A walking robot of 3.2 kg needs grip on smooth indoor floors. This piece covers the tip of each foot.

- It fits the vee-shaped edge of a plastic plate, 5 mm thick. Measured from the leg's end face, the edge starts 21.5 mm to each side and runs to a rounded tip 16 mm out.
- The plate has M2 threads 2.5 mm out (±15 mm across) and 11 mm out (±4.5 mm). The screws are 8 mm long.
- Inside the vee the plate has windows, which may stay open.
- The sole is to be 18.5 mm from the end face.
- While the foot stands, the body's tilt leans the leg in the plate's plane, and the knee leans it square to that.
- One foot may carry 32 N, and the piece must not peel off when it scuffs.
- Quantity: 60 a year.

Grip and a close fit round an edge call for moulded rubber, here EPDM. The shoe is a vee with a 5 mm groove that takes the plate's edge, and 2.5 mm of rubber lies under that edge.

The sole is rounded to 8 mm radius in the plate's plane, so the foot rolls as the body tilts and doesn't tip onto a corner. In the knee's direction the sole is flat, and a leaning shin stands on its edge. At the toe the shoe is 9 mm wide, which leaves flanks of 2 mm. It widens by 3.5° on each side to about 11.3 mm at the open end, where the mould parts, so it draws out freely.

Glue alone could peel at the flanks' free edges. Four 2.2 mm holes, cored by pins in the mould, let the M2 screws clamp the flank under their heads. With all four heads on one side, the other flank would rely on its glue and could peel, which the brief forbids. So one screw of each pair goes in from the other side, crosswise: each arm of the vee has a head on both flanks. The holes run through both flanks, so each takes its screw from either side. At the upper pair the flank stands 3 mm proud of the plate, so an 8 mm screw uses the full 5 mm of thread. The middle of the vee is left open to save rubber.

The model, in CadQuery:

```python
"""Foot shoe. A rubber vee whose groove takes the foot plate's edge; four screws, two from each side, keep its glued flanks from peeling.

x runs from the knee's axis to the sole at 140; the leg's end face is at x = 121.5. z = 0 is the middle of the plate's thickness.
"""

import math
import cadquery as cq

TIBIA = 140
SPAN = 41  # between the leg's two side plates, which are SHIN_T thick
SPARE_D = 2.2
SHIN_T = 5
SHIN_EDGE = [(-45.5, 7), (-42.5, 10), (-11, 20), (35, 20), (118, 9.5), (121.5, 6.5)]
FOOT_SHOULDER = SHIN_EDGE[-1][0]
FOOT_WINDOW = [(108, 6), (108, 12.5), (111.5, 16), (120, 16), (131.5, 2.2), (112, 2.2)]
FOOT_SCREWS = [(x, s * y) for x, y in ((124, 15), (132.5, 4.5)) for s in (1, -1)]  # the first and last go in from +z, the other two from -z
SHOE_W, SOLE_R = 9, 8  # at the toe
SHOE_WALL, SHOE_DRAFT = 2.5, 3.5


def both_sides(half):
    """An outline that is symmetric about the x axis, from its half at +y."""
    return half + [(x, -y) for x, y in reversed(half) if y]


def toe(inset):
    """The vee of the foot, so far inside the shoe's outer face: from the leg's end face to a round sole."""
    centre, heel = cq.Vector(TIBIA - SOLE_R, 0), cq.Vector(FOOT_SHOULDER, SPAN / 2 + SHIN_T)
    lean = math.atan2(heel.y, heel.x - centre.x) - math.acos(SOLE_R / (heel - centre).Length)
    touch = centre + cq.Vector(math.cos(lean), math.sin(lean)) * (SOLE_R - inset)
    top = heel.y - inset / math.sin(lean)
    return (
        cq.Workplane("XY")
        .moveTo(touch.x, -touch.y)
        .lineTo(FOOT_SHOULDER, -top)
        .lineTo(FOOT_SHOULDER, top)
        .lineTo(touch.x, touch.y)
        .threePointArc((TIBIA - inset, 0), (touch.x, -touch.y))
        .close()
    )


def shoe_valley():
    return cq.Workplane("XY").polyline(both_sides(FOOT_WINDOW[3:5])).close()


def shoe_flank(x):
    """Half the shoe's width at x: it widens from the toe by the mould's draft."""
    return SHOE_W / 2 + (TIBIA - x) * math.tan(math.radians(SHOE_DRAFT))


def shoe_envelope():
    flanks = (
        cq.Workplane("XZ")
        .polyline(both_sides([(x, shoe_flank(x)) for x in (TIBIA, FOOT_SHOULDER)]))
        .close()
        .extrude(SPAN, both=True)
    )
    return toe(0).extrude(SHOE_W, both=True).intersect(flanks)


envelope, groove, valley = shoe_envelope(), toe(SHOE_WALL), shoe_valley()
screws = cq.Workplane("XY").pushPoints(FOOT_SCREWS).circle(SPARE_D / 2)

result = (
    envelope
    .cut(groove.extrude(SHIN_T / 2, both=True))
    .cut(valley.extrude(SHOE_W, both=True))
    .cut(screws.extrude(SHOE_W, both=True))
)
```
